A robot sees obstacles with a flat laser scanner at its front, and with a second one under its stern. Each stands on a small plate that joins it to the chassis. The datum is the scanner's centre.

1. Scanner: 130 g, base 50 × 50 mm, four M4 threads at ±20, ±20, screwed from the plate's far side.
2. Chassis: three M4 threads at (−42, −20), (42, −20) and (0, 47), in a steel web 150 mm wide. It has 10 mm clearance holes opposite the scanner's screws.
3. At the front the scan plane must be set level after assembly, as the scanner looks 20 m ahead. At the stern the plate lies flat on the steel.
4. Splashes of wash water.
5. One design for both places, 600 a year.

Three fixings define a plane, so the plate can be tilted any way without being twisted. At the front, soft washers under them let the screws set the level. A change of 0.1 mm over the 67 mm between front and rear screws moves the beam 30 mm at 20 m.

The plate is 3 mm aluminium 5052, laser-cut flat and powder-coated. That is stiff enough for 130 g and needs no folds, so the same piece also lies flat under the stern.

Its outline follows the screws: 104 mm wide across the front pair, then tapering to the single rear one. All seven holes are 4.5 mm. The scanner's screw heads lie on the chassis side. At the stern they sit in the chassis's clearance holes, and at the front a key reaches them through those holes.

The part in build123d (millimetres):

```python
"""Scanner plate, as it stands at the front: x across, y to the rear, z up. The scanner's centre lies at (0, 45), and its base stands on z = 206."""

import math
from build123d import *

SIDES = (-1, 1)
CUT = Mode.SUBTRACT
SCANNER_Y, SCANNER_Z, SCANNER_T = 45, 206, 3
SCANNER_FEET = [(-42, 25), (42, 25), (0, 92)]
SCANNER_HOLES = [(a * 20, b * 20) for a in SIDES for b in SIDES]


def outline(corners):
    """A face from corners (u, v) or (u, v, radius)."""
    face = Face(Wire.make_polygon([c[:2] for c in corners]))
    for c in corners:
        if len(c) > 2 and c[2]:
            face = face.fillet_2d(c[2], [min(face.vertices(), key=lambda v: math.hypot(v.X - c[0], v.Y - c[1]))])
    return face if face.normal_at().Z > 0 else -face


def symmetric(half):
    return [*half, *((-c[0], *c[1:]) for c in half[::-1] if c[0])]


def slab(corners, start, end, plane=Plane.XY, mode=Mode.ADD):
    """Extrudes an outline from start to end above a plane."""
    face = outline(corners) if isinstance(corners, list) else corners
    extrude(plane.offset(start) * face, amount=end - start, dir=plane.z_dir, mode=mode)


def rounds(diameter, centres, start, end, plane=Plane.XY, mode=Mode.ADD):
    """Extrudes circles from start to end above a plane."""
    add([plane * Solid.make_cylinder(diameter / 2, end - start, Plane((u, v, start))) for u, v in centres], mode=mode)


def holes(diameter, centres, start=-2000, end=2000, plane=Plane.XY):
    rounds(diameter, centres, start, end, plane, CUT)


with BuildPart() as plate:
    slab(symmetric([(52, 12, 8), (52, 60, 15), (12, 102, 10)]), SCANNER_Z - SCANNER_T, SCANNER_Z)
    holes(4.5, SCANNER_FEET + [(u, SCANNER_Y + v) for u, v in SCANNER_HOLES])

result = plate.part
```
